Two decks of an indoor robot must be held 162 mm apart, face to face, by uprights that each carry about 70 N and small side loads on ramps. An M6 x 16 screw enters each end on the upright's axis through a 3 or 4 mm deck, and a 6 mm dowel stands 8 to 9 mm out of the lower deck, 9 mm from that axis, to stop the upright turning. Cables are tied along it, and 16,000 a year are needed.

At 16,000 a year the quickest upright is a length of standard profile: 20 x 20 mm in 6063-T6, sawn to 162 mm. The load is small for such a bar, so the screws and the dowel settle its size.

The profile's 5 mm centre bore is already the core for M6. It is tapped 16 mm deep at both ends, and the screws reach 12 to 13 mm into it, about two diameters.

The slot in each side has a 6.2 mm mouth. A 6 mm dowel 9 mm off the axis drops into it without any machining, and its 0.1 mm of play a side lets the post turn by only about 0.6 degrees. All four sides are alike and both ends are tapped alike, so the post can't be fitted the wrong way round. Cable ties go round the whole bar.

The part in CadQuery (millimetres):

```python
"""Post."""

import cadquery as cq

POST_L = 162
POST_W = 20
POST_SLOT = 6.2


def post_section():
    """The corners of the 20 x 20 profile with four slots of 6."""
    h = POST_W / 2
    side = [(-h + 0.6, h), (-POST_SLOT / 2, h), (-POST_SLOT / 2, h - 1.8), (-5.4, h - 1.8), (-5.4, h - 3.3), (-3.2, 4.5)]
    side += [(-x, y) for x, y in side[::-1]]
    return [turned for turn in (lambda x, y: (x, y), lambda x, y: (y, -x), lambda x, y: (-x, -y), lambda x, y: (-y, x)) for turned in (turn(*p) for p in side)]


POST_BORE, POST_THREAD = 5, 16
length = POST_L

bar = cq.Workplane("XY").polyline(post_section()).close().extrude(length)
bar = bar.faces(">Z").workplane(origin=(0, 0, 0)).hole(POST_BORE)
bar = bar.faces("<Z").workplane(origin=(0, 0, 0)).hole(6, POST_THREAD)
bar = bar.faces(">Z").workplane(origin=(0, 0, 0)).hole(6, POST_THREAD)

result = bar
```
